- Keeps two battery packs down in their cage on a flying dolly, and comes off by hand for every battery change.
- Packs: side by side, 150 mm across in all, 4.2 kg each.
- Cage: a shelf on either side, its top 5.5 mm above the packs. Each shelf has an M5 thread on the centreline, 93 mm from the middle. Thumb screws with 12 mm washers go into them.
- A foam pad, 8 mm thick when free, fills the space above the packs and is glued to this part.
- A switch nut on one shelf begins 21 mm from the centreline.
- Worst load: both packs' weight, 82 N, if the dolly is turned over in transport.
- Under a rain hood. Ten a year.

A flat bar across the two shelves is enough, so this is one laser-cut blank of 5052-H32, 210 x 30 x 4 mm, with no bends.

Taking the 82 N at mid-span over 186 mm gives 3.8 N m, 48 MPa and about 1 mm of sag. The foam follows that and keeps the packs from rattling.

The 30 mm width leaves 6 mm to the switch nut. The holes are 6.6 mm for M5 screws, so the strap drops on even when the shelves have moved a little. The 12 mm washers still cover them. The corners are rounded to 8 mm because bare hands reach in here at every change.

The part in OpenSCAD (millimetres):

```openscad
// Battery strap.

$fn = 96;

clear_m6 = 6.6;
rack_screw_x = 93;
strap = [210, 30, 4];
corner_r = 8;
sides = [-1, 1];
eps = 0.01;

module holes(points, d, depth) {
    for (p = points)
        translate([p[0], p[1], p[2] - eps])
            cylinder(d = d, h = depth + 2 * eps);
}

difference() {
    linear_extrude(strap[2])
        offset(r = corner_r)
            square([strap[0] - 2 * corner_r, strap[1] - 2 * corner_r], center = true);
    holes([for (side = sides) [side * rack_screw_x, 0, 0]], clear_m6, strap[2]);
}
```
